- Guides the shaft of a hand-turned filter changer through the top of a dark chamber.
- Datum: the plate's upper face, z 0.
- Plate: 12 mm aluminium with a 14.00 mm hole.
- Shaft: stainless, 9.84 mm, turning through 96° by hand, unlubricated.
- A lever turns over the part, its underside at z 3.1. A filter carrier turns under it, its top at z -22, reaching 107 mm from the shaft.
- Load: a detent pushes the carrier with 12 N, 24 mm from the shaft.
- The carrier's end may sag by 1 mm at most from play.
- No light may come down beside the shaft.
- 1,000 a year.

A dry, slow shaft wants a plastic that slides well and turns cleanly. Black acetal does both and swallows stray light in the bore.

Length is what matters. The bore is 10 mm, so the shaft has 0.16 mm of play. Over the plate and a 3 mm flange alone, 15 mm, that would let the carrier's end sag by 0.16 x 107/15 = 1.1 mm. The bush therefore runs on below the plate, to 0.2 mm above the carrier, and is 24.8 mm long with its flange. The sag drops to 0.7 mm. The detent's 288 N·mm becomes about 12 N at each end of the bore.

The body is 14.08 mm, a light press in the hole. Even if all 0.08 mm closes the bore, 0.08 mm of play remains.

The 28 mm flange sits on the plate and fills the space under the lever to 0.1 mm, which makes a narrow light trap.

The part in CadQuery (millimetres):

```python
"""Bush. Pressed into the top plate, and shut in under the lever; z = 0 is the underside of its flange."""

import cadquery as cq

TOP_Z = 771
PLATE = (212, 166, 12)
PLATE_TOP = TOP_Z + PLATE[2]
BUSH_D = 14
BUSH_TIGHT = 0.08
FLANGE = (28, 3)
FLANGE_CHAMFER = 2
SHAFT_D = 10
CARRIER_TOP = TOP_Z - 10
BUSH_LONG = PLATE_TOP - CARRIER_TOP - 0.2

flange = (
    cq.Workplane("XY")
    .circle(FLANGE[0] / 2)
    .extrude(FLANGE[1])
    .faces(">Z")
    .edges()
    .chamfer(FLANGE_CHAMFER)
)

barrel = (
    cq.Workplane("XY")
    .circle((BUSH_D + BUSH_TIGHT) / 2)
    .extrude(-BUSH_LONG)
    .faces("<Z")
    .edges()
    .chamfer(0.5)
)

result = flange.union(barrel).faces(">Z").workplane().hole(SHAFT_D)
```
